The front of a massage robot's cart faces the client. A smooth white cover must hide the pedestal there and close round the foot of the arm.

Datum: the floor under the cart's middle; x forward, y across, z up.
- The arm's fixed neck, 116 mm across, leans 30° forward. Its axis passes x = 288, z = 946. Square to it at that point lie the ends of four M4 standoffs, at radius 76, ±60° and ±120° from downhill. Two more, at ±150°, carry a flat cover 123 mm wide, which goes on last and closes the gap behind the neck.
- The arm's turning housing starts 9 mm above that plane.
- A hose fitting with an M20 thread passes through at radius 76, straight downhill.
- A bar with M4 threads in its ends lies at x = 368, z = 225, ending at y = ±137.
- The skirt's top is at z = 196; the base plate ends at x = 399.
- A flat ring, 106 mm across, is bonded on at z = 750, facing forward.
- It goes on after the arm. 100 a year.

A cover some 800 mm tall at 100 a year can't pay for an injection mould, so it is vacuum formed in white ABS over one raised tool. The wall is to be 2.5 mm, but the sheet thins as it stretches: skin and sides have about 1.3 times the area that they cover from the front, so 2.5 × 1.3 = 3.3 mm is the least, before the waste round the edges. Start from 4 mm sheet, and gauge the first cowl's wall on the sloping top and at the corners. The tool pulls forward, which asks for draft on the sides.

It is 280 mm wide, to reach over the bar's ends. The front is crowned, from about 11 mm near the foot to 49 mm near the top, which stiffens the thin sheet. A land with a flat about 124 mm across takes the ring.

The top slopes with the arm's foot. Its skin lies about 6 mm under the turning housing, which leaves room for low screw heads. The opening is 124 mm, 4 mm clear of the neck all round, and it runs out to the rear edge as a slot. Without that slot the cowl couldn't go on under a fitted arm. The opening is routed; the holes for screws and hose are drilled.

The part in CadQuery (millimetres):

```python
"""Cowl."""

import math
import cadquery as cq

SHOULDER = cq.Vector(324, 0, 1008)  # where J1 meets J2
BASE_TILT = 30  # J1 leans toward the client
LARGE_OD, LARGE_MID = 122, 63
CASTOR_H = 132
PLATE_T = 10
FLOOR = CASTOR_H + PLATE_T  # top of the base plate
SKIRT_H = 54
TUBE = 30
POST_X = (221, 303)
COWL_W, COWL_T, COWL_LIP, COWL_CORNER, COWL_DRAFT, COWL_REAR, COWL_DROP = 280, 2.5, 20, 6, 2, 192, 6.2
COWL_ROWS = [(150, 386, 394, 2), (400, 369, 392, 2), (600, 355, 389, 2), (760, 344, 386, 2), (830, 339, 384, 2.1), (865, 335, 382, 2.4),
             (885, 329, 378, 2.8), (897, 324, 371, 3.2)]
COWL_TOP_ROWS = [(906, 44, 3.8), (914, 36, 4.6), (926, 26, 5), (950, 24, 5), (1030, 24, 5)]  # on the slope: height, crown, fullness
COWL_BAR = 10
COWL_BAR_Z = 225
COWL_STAND = 45
COWL_SCREW_R = 76
HOSE_R = 76
RING_Z = 750
RING_X = 391
LAND_D = 132
CLEAR = {4: 4.5}
HOSE_M = 20
SIDES = (-1, 1)


def sin(degrees):
    return math.sin(math.radians(degrees))


def cos(degrees):
    return math.cos(math.radians(degrees))


def tan(degrees):
    return math.tan(math.radians(degrees))


def polar(r, angle):
    return (r * cos(angle), r * sin(angle))


J1_AXIS = cq.Vector(sin(BASE_TILT), 0, cos(BASE_TILT))
J1 = SHOULDER - J1_AXIS * LARGE_MID
ARM_BASE = cq.Plane(origin=J1, xDir=cq.Vector(0, 1, 0).cross(J1_AXIS), normal=J1_AXIS)  # x runs down the slope
COWL_SCREWS = [polar(COWL_SCREW_R, k * a) for a in (60, 120) for k in SIDES]


def slope_x(z, level):
    return (J1_AXIS.dot(J1) + level - J1_AXIS.z * z) / J1_AXIS.x


FRONT_X = POST_X[1] + TUBE / 2


def cowl_row(z):
    """Edge, crest and fullness at a height, on curves through the rows that never overshoot them."""
    rows = COWL_ROWS + [(h, slope_x(h, -COWL_DROP) - crown, slope_x(h, -COWL_DROP), n) for h, crown, n in COWL_TOP_ROWS]
    rates = [[(v - u) / (b[0] - a[0]) for u, v in zip(a, b)] for a, b in zip(rows, rows[1:])]
    slopes = [rates[0], *([2 * p * q / (p + q) if p * q > 0 else 0 for p, q in zip(a, b)] for a, b in zip(rates, rates[1:])), rates[-1]]
    k = min(max(sum(r[0] <= z for r in rows) - 1, 0), len(rows) - 2)
    h = rows[k + 1][0] - rows[k][0]
    t = (z - rows[k][0]) / h
    return [(1 + 2 * t) * (1 - t) ** 2 * a + t * (1 - t) ** 2 * h * p + t * t * (3 - 2 * t) * b + t * t * (t - 1) * h * q
            for a, b, p, q in zip(rows[k], rows[k + 1], slopes[k], slopes[k + 1])][1:]


def cowl_x(y, z, wall=0):
    """The front of the cowl, or of the room a wall behind it."""
    def face(y, z):
        edge, crest, n = cowl_row(z)
        return crest - (crest - edge) * abs(2 * y / COWL_W) ** n
    return face(y, z) - wall * math.hypot(1, face(y + 0.5, z) - face(y - 0.5, z), face(y, z + 0.5) - face(y, z - 0.5))


def cowl_levels(count=64):
    """Heights at even steps along the cowl's edge."""
    fine = range(COWL_ROWS[0][0], COWL_TOP_ROWS[-1][0] + 1)
    run = [0]
    for z in fine[:-1]:
        run.append(run[-1] + math.hypot(1, cowl_row(z + 1)[0] - cowl_row(z)[0]))
    levels = []
    for k in range(count):
        s = run[-1] * k / (count - 1)
        i = min(sum(r <= s for r in run), len(run) - 1) - 1
        levels.append(fine[i] + (s - run[i]) / (run[i + 1] - run[i]))
    return levels


def cowl_section(z, wall):
    rim, side = cowl_row(z)[0] - COWL_LIP, COWL_W / 2 - wall
    lean = math.hypot(1, cowl_row(z + 0.5)[0] - cowl_row(z - 0.5)[0])
    turn, back = side - COWL_LIP * tan(COWL_DRAFT) / 2, rim - 2 * wall
    inner = turn - COWL_CORNER + wall
    crown = [cq.Vector(cowl_x(inner * k / 8, z, wall), inner * k / 8, z) for k in range(-8, 9)]
    edges = [cq.Edge.makeSpline(crown, parameters=list(range(17))),
             cq.Edge.makeLine(cq.Vector(back, side, z), cq.Vector(back, -side, z))]
    for k, end in zip(SIDES, (crown[0], crown[-1])):
        corner = cq.Vector(cowl_x(turn, z, wall), k * turn, z)
        start = corner - cq.Vector((COWL_CORNER - wall) * lean, 0, 0)
        edges += [cq.Edge.makeBezier([end, corner, start]), cq.Edge.makeLine(start, cq.Vector(back, k * side, z))]
    return cq.Wire.assembleEdges(edges)


def cowl_body(wall):
    """The cowl's outer body, or the room in it, with the flat land for the ring."""
    body = cq.Solid.makeLoft([cowl_section(z, wall) for z in cowl_levels()])
    top, r = RING_X - wall, LAND_D / 2 - 0.6 * wall
    land = (
        cq.Workplane("XZ", origin=(0, 0, RING_Z))
        .polyline([(top - 26, 0), (top - 26, r + 13), (top, r), (top, 0)])
        .close()
        .revolve(360, (0, 0), (1, 0))
        .faces(">X").edges().fillet(6 - wall)
    )
    return cq.Workplane(obj=body).union(land)


COWL_BAR_X = FRONT_X + COWL_STAND + COWL_BAR / 2
COWL_HOLE = LARGE_OD + 2  # open to the rear, so that the cowl slides on under the finished arm

room = cq.Workplane(origin=(COWL_REAR, 0, FLOOR + SKIRT_H + 0.5)).box(300, COWL_W + 40, 900, centered=(False, True, False))

arm_hole = (
    cq.Workplane(ARM_BASE)
    .moveTo(-COWL_HOLE, -COWL_HOLE / 2)
    .lineTo(0, -COWL_HOLE / 2)
    .threePointArc((COWL_HOLE / 2, 0), (0, COWL_HOLE / 2))
    .lineTo(-COWL_HOLE, COWL_HOLE / 2)
    .close()
    .extrude(20, both=True)
)

slope = cq.Workplane(ARM_BASE).workplane(offset=1 - COWL_DROP)
screw_holes = slope.pushPoints(COWL_SCREWS).circle(CLEAR[4] / 2).extrude(-(COWL_T + 3))
hose_hole = (
    cq.Workplane(ARM_BASE)
    .workplane(offset=1 - COWL_DROP)
    .moveTo(HOSE_R, 0)
    .circle((HOSE_M + 0.5) / 2)
    .extrude(-8)
)
bar_holes = (
    cq.Workplane("XZ", origin=(COWL_BAR_X, 0, COWL_BAR_Z))
    .circle(CLEAR[4] / 2)
    .extrude(COWL_W / 2 + 0.5, both=True)
)

result = (
    cowl_body(0)
    .cut(cowl_body(COWL_T))
    .intersect(room)
    .cut(arm_hole)
    .cut(screw_holes)
    .cut(hose_hole)
    .cut(bar_holes)
)
```
